- Runs inside a slotted beam and turns a ball screw's thrust into a push on a hinge above.
- Datum: screw axis, and the carriage's front face at x 0. Hinge axis at x 25, 52 above the screw.
- Thrust 850 N either way at the hinge, so 44 N·m of tipping, which the nut must not feel.
- Nut, entering from the rear: body 22 × 27, flange 42 with flats 30 apart, 8 thick. Two shoulder screws (5 × 10, M4) at y ±16, in flange holes opened to 6.6 so that the nut floats 0.8 each way.
- Hinge bracket: 4 mm foot, x 0 to 41, seated 10 above the axis, M5 at x 6 and 35, y 15.5.
- Four 28 mm rollers on 6 mm pins, 10 below the axis; each needs 12.3 mm up to track sides at y ±35.
- Clear height: 16.5 below the axis, 16 above at y ±22.5.
- Travel 572 in 675 mm, nut flange included.
- 1,500 a year.

The tipping moment sets the length. With axles at x 12 and 66, 54 mm apart, 44 N·m load a roller pair with 820 N. At 72 mm plus the nut's flange the carriage still leaves room for its travel.

It is milled from 6061-T6 flat bar, 45 × 30 mm, in two set-ups. The axle holes are reamed to 5.98 mm in a jig and hold their pins by the press fit, 10 mm deep.

To keep tipping off the nut, its pocket is 24 mm for a 22 mm body. The rear face is relieved by 1 mm except for a land 8 mm high, on which the flange can rock. The shoulder screws seat 1.8 mm deep, which leaves the 8 mm flange 0.2 mm of play.

A step 42 mm long takes the bracket's foot, with M5 threads 11 mm deep beside the 14 mm screw passage.

The model, in build123d:

```python
"""Carriage. Along the screw's axis from its front face."""

import math
from functools import cache
from build123d import *

BEAM_Z = (7, 59)
BEAM_WALL = 3
SCREW_Z = 34
CARRIAGE = (72, 45, 30)
FIN_SEAT, FIN_SCREWS = (42, 10), [(6, 15.5), (35, 15.5)]    # step for the hinge bracket's foot, and its screws; a key reaches them past the hinge's barrel above
AXLES = (12, 66)
AXLE_HOLE = 5.98
AXLE_DEPTH = 10
ROLLER_D = 28
NUT_D, NUT_L, NUT_FLANGE, NUT_BOLT_Y = 22, 27, 8, 16
NUT_POCKET = (NUT_D + 2, NUT_L + 1)
NUT_PLAY = 0.2
NUT_LAND, NUT_SHOULDER = (8, 1), (5, 10)    # height of the land and depth of its relief; the screws' shoulder
FIN_THREAD = 11
NUT_THREAD = 10
SHAFT_HOLE = 14


def tan(a):
    return math.tan(math.radians(a))


NUT_SEAT = NUT_SHOULDER[1] - NUT_FLANGE - NUT_PLAY  # how far the shoulders are sunk in the carriage
ROLLER_Z = BEAM_Z[0] + BEAM_WALL + ROLLER_D / 2


@cache
def rod(d, z0, z1):
    return Solid.make_cylinder(d / 2, z1 - z0, Plane.XY.offset(z0))


def block(x0, x1, y0, y1, z0, z1):
    return Solid.make_box(x1 - x0, y1 - y0, z1 - z0, Plane((x0, y0, z0)))


def lathed(*profile):
    """A solid of revolution about z from (radius, z) corners."""
    with BuildPart() as part:
        with BuildSketch(Plane.XZ):
            with BuildLine():
                Polyline(*profile, close=True)
            make_face()
        revolve(axis=Axis.Z)
    return part.part


def tapped(d, pitch, depth):
    """A blind tapped hole down from z = 0, drilled three pitches deeper."""
    r, end = (d - pitch) / 2, -depth - 3 * pitch
    return lathed((0, 0), (d / 2, 0), (d / 2, -depth), (r, -depth), (r, end), (0, end - r / tan(59)))


def reamed(d, depth):
    """A blind hole down from z = 0 for a pin that goes in so far."""
    r, end = d / 2, -depth - 1
    return lathed((0, 0), (r, 0), (r, end), (0, end - r / tan(59)))


def across(x, y, z, way):
    """Turns a piece's z toward +y or -y."""
    return Pos(x, y, z) * Rot(-90 * way, 0, 0)


length, width, height = CARRIAGE
with BuildPart() as part:
    Box(length, width, height, align=(Align.MIN, Align.CENTER, Align.CENTER))
    add(block(0, FIN_SEAT[0], -width, width, FIN_SEAT[1], height), mode=Mode.SUBTRACT)
    with Locations(Plane.YZ.offset(length)):
        CounterBoreHole(SHAFT_HOLE / 2, NUT_POCKET[0] / 2, NUT_POCKET[1])
        chamfer(part.edges(Select.LAST).filter_by(GeomType.CIRCLE).sort_by(Axis.X)[-1], 0.5)
        with GridLocations(2 * NUT_BOLT_Y, 0, 2, 1):
            add(tapped(4, 0.7, NUT_SEAT + NUT_THREAD), mode=Mode.SUBTRACT)
            add(rod(NUT_SHOULDER[0] + 0.2, -NUT_SEAT, 0), mode=Mode.SUBTRACT)
        with GridLocations(0, NUT_LAND[0] + height, 1, 2):
            Box(2 * width, height, 2 * NUT_LAND[1], mode=Mode.SUBTRACT)
    with Locations(*((x, y, FIN_SEAT[1]) for x, y in FIN_SCREWS)):
        add(tapped(5, 0.8, FIN_THREAD), mode=Mode.SUBTRACT)
    with Locations(*(across(x, s * width / 2, ROLLER_Z - SCREW_Z, s) for x in AXLES for s in (-1, 1))):
        add(reamed(AXLE_HOLE, AXLE_DEPTH), mode=Mode.SUBTRACT)

result = part.part
```
